An engine-driven fan pushes air through a radiator. A flat sheet-steel plate closes the space round the fan, and this part must keep air from leaking back past the blade tips.

- The fan sweeps 860 mm diameter at 1,500 rpm. Its tips are 75 mm wide along the axis and begin level with the plate's radiator side.
- The plate is 2 mm thick. Its opening is concentric with the fan at rest, and is cut to suit this part.
- The fan is fixed to the engine, which rocks by up to 6 mm on its rubber mounts. The plate is fixed to the radiator and doesn't follow.
- The radiator's core begins 178 mm behind the plate, and the housing round the fan is 1,006 mm wide inside.
- Airflow is 6.5 m³/s, warm and at times dusty or damp.
- 800 a year, one per machine.

The clearance decides this part. The engine can move 6 mm, so I leave 10 mm round the fan, which keeps 4 mm at the worst. That makes the bore 880 mm. A tighter ring would leak less but risk a touching blade.

A plain band does the work: a strip of 2 mm DC01 steel, rolled to a hoop and closed by one welded seam. It is 60 mm wide, so it covers four fifths of the tips' width, and the last 15 mm run free. It ends well short of the radiator's core.

The band has no flange. Its edge stands on the plate round an opening of the same 880 mm, is welded there, and the two are powder coated together. A hoop of this size needs no tool of its own.

The part in build123d (millimetres):

```python
"""Fan ring."""

from build123d import *

RIGHT = (1, 0, 0)
REAR = (0, 1, 0)
UP = (0, 0, 1)
T = 2
FAN_D = 860
FAN_GAP = 10
FAN_RING_L = 60


def discs(diameter, at=((0, 0),)):
    with BuildSketch() as outline:
        with Locations(*at):
            Circle(diameter / 2)
    return outline.sketch


def pierced(outline, *openings):
    with BuildSketch() as face:
        add(outline)
        for opening in openings:
            add(opening, mode=Mode.SUBTRACT)
    return face.sketch


ACROSS = {"x": (Plane.YZ, RIGHT), "y": (Plane.XZ, REAR), "z": (Plane.XY, UP)}


def pad(axis, lo, hi, sketch, mode=Mode.ADD):
    plane, way = ACROSS[axis] if isinstance(axis, str) else (axis, axis.z_dir)
    extrude(sketch.moved(Pos(Vector(way) * min(lo, hi)) * plane.location), abs(hi - lo), dir=way, clean=len(sketch.faces()) < 12, mode=mode)


with BuildPart() as band:
    pad("x", 0, FAN_RING_L, pierced(discs(FAN_D + 2 * (FAN_GAP + T)), discs(FAN_D + 2 * FAN_GAP)))

result = band.part
```
